- Job: the inboard half of a round guard over a robot's driven wheel, keeping fingers and dust out above the deck.
- Datum: the guard's axis, y up, z outward from the robot's middle, in mm.
- Outboard half: rim radius 106 at z 152. Its two 2.9 mm screws come inward at (±67, 61), and its seats lie at z 142.
- Steel wheel bracket: flange from z 133 to 136, with 3.6 mm holes at (±30, 31), screwed from outboard.
- Deck: level, at y 1.
- Tyre: 130 across, from z 139 to 159, its axis 27 behind the datum and 10 below.
- A leg stands inboard and reaches z 111.
- Knocks from shoes and furniture; indoor use.
- The same piece serves both sides: 4,000 a year.

The guard must match its other half at the rim, sit on the deck and hang on the bracket. I mould it in ABS as a shallow drum with a 2.5 mm wall, cut off level at the deck. It draws along the axle, with 1.5° of draft.

The inner face lies at z 123, which leaves 12 mm to the leg. It also leaves 7.5 mm between the bracket's flange and the inside of the wall. That is the length of the two bosses there, and a 9.5 mm screw through the 3 mm flange bites 6.5 mm into them.

Two more bosses end at z 142 for the outboard half. The nearer one stands 81 mm from the wheel's axis, so the tyre, 65 mm in radius, passes well clear. The inner edge is rounded to 21 mm, so shoes and furniture meet no corner. The shape is symmetrical front to rear, so one mould serves both sides.

The model, in FreeCAD:

```python
"""Inner wheel cover."""

import math
import FreeCAD as App
import Part
from FreeCAD import Vector

Z = Vector(0, 0, 1)
WALL = 2.5
SHELL_DRAFT, BOSS_DRAFT = 1.5, 0.6
BOSS_D, PILOT_D = 5.8, 2.3  # for 2.9 mm thread-forming screws
DECK_Z = 76
BRACKET_X = 133
COVER_Z = 75
COVER_R = 106
COVER_IN = 123
COVER_SPLIT = 152
COVER_IN_EDGE = 21
COVER_JOINT = 142
COVER_SCREWS, COVER_EARS = [(-67, 61), (67, 61)], [(-30, 31), (30, 31)]  # from the cover's middle


def slope(degrees):
    return math.tan(math.radians(degrees))


def rod(at, way, d, length, draft):
    """A round bar from a point; with draft it grows along its way."""
    return Part.makeCone(d / 2, d / 2 + length * slope(draft), length, at, way)


def reach(body, at, way):
    """How far it is from a point inside a body to its last face in that way."""
    return body.common(Part.makeLine(at, at + way * 100)).Length


def boss(room, at, way):
    """A screw boss from its tip to the wall: what is added, and its pilot hole."""
    deep = reach(room, at, way)
    added = rod(at, way, BOSS_D, deep + 8, BOSS_DRAFT)
    bored = rod(at - way * 0.5, way, PILOT_D, deep + 0.9, -BOSS_DRAFT)
    return added, bored


def inner_cover_skin(wall=0.0):
    """A drum from the covers' split to the inner face; the room inside the wall starts 1 mm past the split."""
    top = COVER_SPLIT + bool(wall)
    face = COVER_IN + wall
    drum = rod(Vector(0, 0, top), -Z, 2 * (COVER_R - wall), top - face, -SHELL_DRAFT)
    rim = [e for e in drum.Edges if abs(e.CenterOfMass.z - face) < 0.01]
    return drum.makeFillet(COVER_IN_EDGE - wall, rim)


room = inner_cover_skin(WALL)
bosses = [boss(room, Vector(x, y, z), -Z)
          for spots, z in ((COVER_SCREWS, COVER_JOINT), (COVER_EARS, BRACKET_X))
          for x, y in spots]
hollow = room.cut([added for added, _ in bosses])

# the drum is cut off level at the height of the deck
above = Part.makeBox(2 * COVER_R + 20, COVER_R + 10, COVER_SPLIT - COVER_IN + 20,
                     Vector(-COVER_R - 10, DECK_Z - COVER_Z, COVER_IN - 10))
cover = inner_cover_skin().common(above)
cover = cover.cut(hollow).cut([bored for _, bored in bosses])

result = cover.removeSplitter()
Part.show(result)
```
